A quadcopter's pouch cell hangs under a plate, pulled upward by an elastic band. Something soft has to lie between them.

- The plate offers a flat strip 10 mm wide and 28 mm long, between two openings.
- The cell is 25 mm wide with rounded edges; its top, flat over 20 mm of that, covers the strip and sits 1.4 mm below it.
- The band presses with 12 N.
- The cell must not rattle or slide, and no hard edge may bear on the pouch.
- It stays on the plate when pupils change the cell, and they fit it without tools or liquid glue.
- 300 a year.

A piece of soft foam, adhesive on one face, does all of this. The sticky face goes on the plate, and the other only grips the cell, so the cell comes away clean.

It is 10 mm wide, the full strip, and 26 long, which leaves 1 mm at each end for a pupil's aim. The free thickness is 2 mm; squeezed into the 1.4 mm gap it gives up 30%. The band's 12 N over about 257 mm² make 47 kPa, so I look for a foam that yields 30% at that pressure. A harder one would hold the cell too low, and a softer one would go flat.

The corners are rounded to 2 mm, so that they don't start to peel. It is die cut from sheet, with nothing else to form.

The model, in FreeCAD:

```python
"""Battery pad."""

import FreeCAD as App
import Part
from FreeCAD import Vector

GRIP_W = 10
GRIP_L = 26
GRIP_T = 2
GRIP_R = 2

# drawn at its free thickness
pad = Part.makeBox(GRIP_W, GRIP_L, GRIP_T, Vector(-GRIP_W / 2, -GRIP_L / 2, 0))
corners = [
    e for e in pad.Edges
    if e.BoundBox.ZLength > GRIP_T / 2
]
pad = pad.makeFillet(GRIP_R, corners)

result = pad
Part.show(result)
```
